Staff turn this handle 90 degrees to latch a distribution board's door, with at most 4 N m, and it carries the key lock. From its axis and the door's outer face, it sits in a round well 62 mm across whose floor, 3.5 mm in front, is a ledge round a room 52.6 mm across and 10 mm deep for the lock's nut and tongue, with an equally deep pocket of 13.2 mm radius about the lock's axis that holds the tongue when locked, and runs in a bore that narrows from 15.6 mm at the door's face to 15.4 mm and ends 17 mm behind, where an O-ring of 15 x 2 mm, fitted from the rear, seals it in an 18.3 mm recess. A 4 mm cam with an 11.15 mm square hole, its corners cut to 14.2 mm diameter, mounts with its front 17.5 mm back, is held by an M6 screw and takes 150 N about 48 mm off the axis; the lock, an M12 x 18 mm barrel with flats 10.5 mm apart and an 18 mm head, stands 17 mm lower with its head seated 18 mm in front; 6,000 a year.

Handle, spindle and square drive are one zinc die casting, so no joint between them can work loose. It is powder coated, with the spindle and lock hole masked.

A disc of 61.2 mm diameter fills the well with 0.4 mm all round and takes the cam's pull on the well's floor. The bar across it stands 12 mm higher and narrows to 18 mm at the axis for the fingers. Its foot is rounded to about 22 mm to surround the lock's head, and the lock hole has two flats, so the barrel cannot turn with the key. The bar is cored from behind, which leaves a front wall of 2.5 mm.

The 15 mm spindle ends in an 11 mm square trimmed to 14 mm over its corners. The O-ring therefore passes the square untouched, and a 1.5 mm cone leads it on. A cored hole takes a thread-rolling M6 screw. At the square's root the cam's pull gives 150 x 48 / 200 = 36 MPa in bending.

The part in CadQuery (millimetres):

```python
"""Grip."""

import cadquery as cq

WELL_R = 31
LEDGE = 3.5
GRIP_TOP = 18
LOCK_DROP = 17
HUB_END = -17
DISC_EDGE = 1  # the back of the grip's disc is rounded to clear the well's corner
SPINDLE_D = 15
SQUARE = 11
LEAD_IN, LEAD_IN_L = 0.5, 1.5  # 18 degrees on spindle and groove, for the O-ring (ISO 3601-2)
DRIVE_D = SPINDLE_D - 2 * LEAD_IN  # over the square's corners, which the O-ring passes without touching
LOCK_D = 12
LOCK_FLATS = 10.5
CAM_T = 4
CAM_Z = HUB_END - 0.5
SPINDLE_END = CAM_Z - CAM_T + 0.3  # short of the cam's back, so that the screw clamps the cam
WALL = 2.5
SIDES = (-1, 1)


def grip_cores():  # the bar is hollow from behind
    side = [(3.4, 8), (6.9, 3.9), (7.7, 12), (11.5, 25)]
    cores = (
        cq.Workplane("XY", origin=(0, 0, LEDGE))
        .polyline(side + [(-x, y) for x, y in side[::-1]])
        .close()
    )
    for s in SIDES:
        cores = cores.polyline([(s * 0.9, -9.2), (s * 8.2, -13.5), (s * 7, -4.5)]).close()
    cores = cores.extrude(GRIP_TOP - WALL - LEDGE, taper=1)
    # the upright edges, whose centres lie at mid-height
    upright = cq.selectors.BoxSelector((-20, -20, LEDGE + 2), (20, 30, GRIP_TOP - WALL - 2))
    return cores.edges(upright).fillet(0.7)


# waisted bar, round the lock at its foot
bar = (
    cq.Sketch()
    .arc((-10.5, -14), (0, -LOCK_DROP - 11), (10.5, -14))
    .arc((10.5, -14), (9, 0), (15, 26))
    .arc((15, 26), (0, WELL_R - 1), (-15, 26))
    .arc((-15, 26), (-9, 0), (-10.5, -14))
    .assemble()
    .vertices()
    .fillet(3)
)
grip = (
    cq.Workplane("XY", origin=(0, 0, LEDGE + WALL))
    .placeSketch(bar)
    .extrude(GRIP_TOP - LEDGE - WALL, taper=2)
    .faces(">Z")
    .edges()
    .fillet(1.5)
)

disc = (
    cq.Workplane("XY", origin=(0, 0, LEDGE))
    .circle(WELL_R - 0.4)
    .extrude(WALL)
    .faces("<Z")
    .edges()
    .fillet(DISC_EDGE)
)

spindle = (
    cq.Workplane("XZ")
    .polyline(
        [
            (0, CAM_Z),
            (DRIVE_D / 2, CAM_Z),
            (SPINDLE_D / 2, CAM_Z + LEAD_IN_L),  # the O-ring's lead-in
            (SPINDLE_D / 2 + 0.2, LEDGE),
            (0, LEDGE),
        ]
    )
    .close()
    .revolve(360, (0, 0), (0, 1))
    .edges(cq.selectors.NearestToPointSelector((0, 0, CAM_Z + LEAD_IN_L)))
    .fillet(1)
)

# square drive
drive = (
    cq.Workplane("YX", origin=(0, 0, CAM_Z))
    .placeSketch(cq.Sketch().circle(DRIVE_D / 2).rect(SQUARE, SQUARE, mode="i"))
    .extrude(CAM_Z - SPINDLE_END, taper=0.7)
    .faces("<Z")
    .edges()
    .chamfer(0.4)
)

# cored for an M6 thread-rolling screw, and on up the spindle
screw_core = cq.Solid.makeCone(
    2.85, 2.4, GRIP_TOP - WALL - SPINDLE_END, cq.Vector(0, 0, SPINDLE_END), cq.Vector(0, 0, 1)
)

# for an M12 lock barrel with two flats
lock = (
    cq.Workplane("XY", origin=(0, -LOCK_DROP, LEDGE))
    .placeSketch(cq.Sketch().circle(LOCK_D / 2 + 0.5).rect(LOCK_FLATS + 1, 2 * LOCK_D, mode="i"))
    .extrude(GRIP_TOP - LEDGE, taper=1.5)
)

result = (
    grip.union(disc)
    .union(spindle)
    .union(drive)
    .cut(screw_core)
    .cut(grip_cores())
    .cut(lock)
)
```
